- The fixed tube of a telescope in a robot's forearm. A smaller tube slides in it.
- Datum: elbow axis, y along the forearm.
- Rear end at y −150: a bought gearbox with a 34 mm socket, 24 deep, locked by an M6 screw from one side at y −138.
- Inside: a bronze nut 27.8 mm in diameter travels between y 30 and 510.
- Front end at y 692: a brass guide bush, 30.06 mm in diameter and 40 long, is pressed in.
- Four clamps grip the outside, each 28 wide, at y −60, 30, 190 and 275. Lighter ones, 12 wide, grip it further forward: at y 350 and 555 on the left tube, and at y 400, 430, 590 and 616 on the right one.
- Worst load: 260 N m of bending where the front wide clamp ends, at y 289.
- Outdoors. 50 a year.

The gearbox sets the outside at 34 mm, and the nut needs a 28 mm bore to run in with 0.2 mm of play. That leaves a 3 mm wall, so strength has to come from the alloy. The stress is 260,000 / 2,084 = 125 MPa. 7075-T6 yields at about four times that, while 6061 would have only about two times in hand for bumps.

I buy it as drawn tube, which is sawn to 842 mm and keeps its skin.

The bore is machined only at the front. It is reamed to 30 mm for 51 mm, past the end of the bush, which then presses in with 0.06 mm of interference. The wall there is 2 mm, but bending is low so near the end. A 0.5 mm chamfer leads the bush in.

One 6.6 mm hole at the rear, through one wall only, takes the locking screw. The outside is painted, except in two kinds of place, which are masked. On the rear 24 mm, paint would add about 0.1 mm to the diameter and keep the tube out of the gearbox's socket. Under the four wide clamps it would creep and slacken their grip. These clamps are slit, and are wedged open a little while the painted lengths pass through.

CAD program (build123d, mm):

```python
"""Outer tube. The origin is on the tube's own axis, 50 above the elbow axis; y counts from the elbow axis."""

import math
from build123d import *

Y = Vector(0, 1, 0)
Z = Vector(0, 0, 1)
CUT = Mode.SUBTRACT
CLEAR = {3: 3.4, 4: 4.5, 5: 5.5, 6: 6.6, 8: 9, 10: 11}
TUBE_D = 34
TUBE_BORE = 28
TUBE_Y = (-150, 692)
NOSE_BUSH_D = 30
NOSE_BUSH_L = 40


def work_plane(axis, at):
    """Square to x it shows (y, z), to y (x, z), to z (x, y)."""
    return {"x": Plane.YZ.offset(at), "y": Plane.XZ.offset(-at), "z": Plane.XY.offset(at)}[axis]


def rounded(points):
    """The corners of a polygon; a third number rounds that corner."""
    corners = []
    for k, p in enumerate(points):
        here = Vector(*p[:2])
        if len(p) == 2:
            corners.append([here])
            continue
        u, v = ((Vector(*points[i % len(points)][:2]) - here).normalized() for i in (k - 1, k + 1))
        half = math.acos(u.dot(v)) / 2
        reach = p[2] / math.tan(half)
        corners.append([here + u * reach, here + (u + v).normalized() * (p[2] / math.sin(half) - p[2]), here + v * reach])
    return corners


def bosses(axis, a, b, d, points=((0, 0),), mode=Mode.ADD):
    plane = work_plane(axis, (a + b) / 2)
    with Locations(*[plane.location * Pos(p[0], p[1]) for p in points]):
        Cylinder(d / 2, abs(b - a), mode=mode)


def holes(axis, a, b, d, points=((0, 0),)):
    bosses(axis, a, b, d, points, CUT)


def spun(points, at=(0, 0, 0), along=Z, mode=Mode.ADD):
    """Revolves a half section of (radius, height) corners about an axis."""
    frame, corners = Plane(at, z_dir=along), rounded(points)
    with BuildSketch(Plane(at, x_dir=frame.x_dir, z_dir=-frame.y_dir)) as sketch:
        with BuildLine():
            for here, after in zip(corners, corners[1:] + corners[:1]):
                if len(here) == 3:
                    ThreePointArc(*here)
                if (here[-1] - after[0]).length > 1e-6:
                    Line(here[-1], after[0])
        make_face()
    revolve(sketch.sketch, Axis(at, along), mode=mode)


with BuildPart() as tube:
    bosses("y", *TUBE_Y, TUBE_D)
    holes("y", *TUBE_Y, TUBE_BORE)
    holes("y", TUBE_Y[1] - NOSE_BUSH_L - 11, TUBE_Y[1], NOSE_BUSH_D)  # reamed
    spun([(0, -0.5), (NOSE_BUSH_D / 2, -0.5), (NOSE_BUSH_D / 2 + 0.5, 0), (0, 0)], (0, TUBE_Y[1], 0), Y, CUT)
    holes("x", 0, TUBE_D, CLEAR[6], [(TUBE_Y[0] + 12, 0)])  # the gearbox's locking screw

result = tube.part
```
